This is the cover for the right end of a welding table. It closes the frame and bridges the gap between frame and table top. Heights are from the floor, x and y from the table's middle.

- Frame: end face at x = 613, from y = −495 to 495, lower edge at 128. M4 threads at y = ±483, heights 146 and 490.
- Table top: edge at x = 576, upper face at 660. The cover must end flush with it.
- Front and rear covers lap over the frame at y = ±495, the front one only up to height 515. Above that it steps forward as an apron, whose cheek lies flush with this cover and begins at y = −495.5.
- A shelf bracket lies on the table top and hangs down outside the cover, its inner face at x = 614.5.
- The foot of a pendant arm is bolted through the cover into the frame, with two M8 at y = −419 and −351, height 585.5.

Expect spatter and knocks. 100 a year.

The bracket leaves 1.5 mm outside the frame, so the cover is 1.5 mm sheet. DC01 folds cleanly and takes paint. It is laser-cut and bent once, with a 2 mm inside radius.

The long leg hangs from 660 down to 128 and lies flat on the frame's end. The short leg turns in over the frame and stops at x = 576.5, half a millimetre from the table top's edge and level with its face. So small parts and spatter don't fall in beside the top, and the cover doesn't stand proud of the clamping surface.

The width is 990 mm, the frame's own, so the rear cover closes over one cut edge, and the front cover over the other up to 515. Above that, the edge meets the apron's cheek with a gap of 0.5 mm. Four 4.5 mm holes take the M4 screws.

Two 9 mm holes pass the pendant arm's bolts. There the sheet is clamped between the arm's foot and the frame, so it is only pressed and carries no bending from the arm.

The part in CadQuery (millimetres):

```python
"""Right skin."""

import cadquery as cq

CLEAR = {2.5: 2.9, 3: 3.4, 4: 4.5, 5: 5.5, 6: 6.6, 8: 9, 10: 11, 12: 13.5, 14: 15.5}

TABLE_H = 660
FRAME_X = 613
FRAME_Y = 495
FRAME_Z = 128
TUBE = 60
GRINDING = 0.5
TOP_X = 576
TOP_T = 15 - GRINDING
TOP_PAD_H = 30
SKIN_T, SKIN_R, SKIN_SCREW_IN, SKIN_SCREW_Z = 1.5, 2, 12, (146, 490)
POST_Y = -385
FRAME_TOP = TABLE_H - TOP_T - TOP_PAD_H
POST_SPOTS = [(POST_Y + y, FRAME_TOP - TUBE / 2) for y in (-34, 34)]
END_SPOTS = [(side * (FRAME_Y - SKIN_SCREW_IN), z) for side in (-1, 1) for z in SKIN_SCREW_Z]
for_post = True

skin = (
    cq.Workplane("XZ")
    .polyline([
        (TOP_X + 0.5, TABLE_H - SKIN_T),
        (FRAME_X, TABLE_H - SKIN_T),
        (FRAME_X, FRAME_Z),
        (FRAME_X + SKIN_T, FRAME_Z),
        (FRAME_X + SKIN_T, TABLE_H),
        (TOP_X + 0.5, TABLE_H),
    ])
    .close()
    .extrude(FRAME_Y, both=True)
    .edges(cq.selectors.NearestToPointSelector((FRAME_X, 0, TABLE_H - SKIN_T)))
    .fillet(SKIN_R)
    .edges(cq.selectors.NearestToPointSelector((FRAME_X + SKIN_T, 0, TABLE_H)))
    .fillet(SKIN_R + SKIN_T)
)

side_plane = cq.Workplane("YZ", origin=(FRAME_X, 0, 0))
skin = skin.cut(side_plane.pushPoints(END_SPOTS).circle(CLEAR[4] / 2).extrude(SKIN_T))
if for_post:
    skin = skin.cut(
        cq.Workplane("YZ", origin=(FRAME_X, 0, 0)).pushPoints(POST_SPOTS).circle(CLEAR[8] / 2).extrude(SKIN_T)
    )

result = skin
```
